An encoder rides on the end of a motor's shaft. Its body must not turn with the shaft, yet must follow the shaft's small movements. Design the link between the body and the motor's frame.

Seen along the axis, which is the datum, the frame offers two M3 lugs at x ±33.5, y 0. The body has two M3 feet at x 0, y ±25. The lugs touch the link's front face and the feet its rear face. The body's hub, 25 in diameter, passes through the middle. All must stay within an 81 mm circle.

The shaft runs out by about 0.02 and moves about 0.07 along its axis as the motor warms. The encoder's small bearings have 27 N of preload, and the link should load them far less. No backlash is allowed. The body's angle must be adjustable by at least 1.5° each way. It is about 90 °C there, and dry. 10,000 a year.

Backlash rules out anything that slides, so the link is one flat spring punched from 0.3 mm hard 301 strip.

A middle plate hangs between two pairs of leaves, each 1.2 mm wide and 34 mm long. The pair at the lugs runs along y and the pair at the feet along x. Torque pulls every leaf along its length, where it is stiff. A sideways movement bends one pair or the other, at about 200 N/mm, so 0.02 mm of run-out costs 4 N. Along the axis all four bend flat, at about 6 N/mm, and 0.07 mm costs less than half a newton.

The 28 mm bore clears the hub by 1.5 mm. The holes at the lugs are slots with 2 mm of travel, which at 33.5 mm from the axis trims the angle by 1.7° each way. Radii of 1 mm join the feet to the leaves.

The model, in build123d:

```python
"""Coupling. A flat spring: two leaves hold its middle to the frame, and two across them hold the encoder's body to its middle.

The leaves bend aside for the shaft's run-out and end play, and carry torque along their length, without backlash."""

from build123d import *

M3_CLEAR = 3.4
COUPLING_T = 0.3
COUPLING_D = 79
COUPLING_BORE = 28
LEAF_W, LEAF_SPAN, LEAF_WINDOW, LEAF_FOOT_D, LEAF_TRIM = 1.2, 34, 5, 7, 2  # the trim is the slots' travel, for the last degrees of phase
LUG_X = 33.5
BODY_FOOT_Y = 25
LUG_HOLES = [(side * LUG_X, 0) for side in (-1, 1)]
BODY_HOLES = [(0, side * BODY_FOOT_Y) for side in (-1, 1)]

with BuildSketch() as window:
    RectangleRounded(LEAF_WINDOW, LEAF_SPAN, 1.5, align=(Align.MAX, Align.CENTER))
with BuildPart() as coupling:
    with BuildSketch() as flat:
        Rectangle(2 * LUG_X + LEAF_W, 2 * BODY_FOOT_Y + LEAF_W)
        Circle(COUPLING_D / 2, mode=Mode.INTERSECT)
        with PolarLocations(LUG_X - LEAF_W / 2, 2):
            add(window.sketch, mode=Mode.SUBTRACT)
        with PolarLocations(BODY_FOOT_Y - LEAF_W / 2, 2, 90):
            add(window.sketch, mode=Mode.SUBTRACT)
        with Locations(*LUG_HOLES):
            SlotCenterToCenter(LEAF_TRIM, LEAF_FOOT_D, rotation=90)
        with Locations(*BODY_HOLES):
            Circle(LEAF_FOOT_D / 2)
        on_lug_leaves = [v for v in flat.vertices() if abs(abs(v.X) - LUG_X) < LEAF_W and abs(v.Y) < LEAF_FOOT_D]
        on_body_leaves = [v for v in flat.vertices() if abs(abs(v.Y) - BODY_FOOT_Y) < LEAF_W and abs(v.X) < LEAF_FOOT_D]
        fillet(on_lug_leaves + on_body_leaves, 1)
        with Locations(*LUG_HOLES):
            SlotCenterToCenter(LEAF_TRIM, M3_CLEAR, rotation=90, mode=Mode.SUBTRACT)
        with Locations(*BODY_HOLES):
            Circle(M3_CLEAR / 2, mode=Mode.SUBTRACT)
        Circle(COUPLING_BORE / 2, mode=Mode.SUBTRACT)
    extrude(amount=COUPLING_T)

result = coupling.part
```
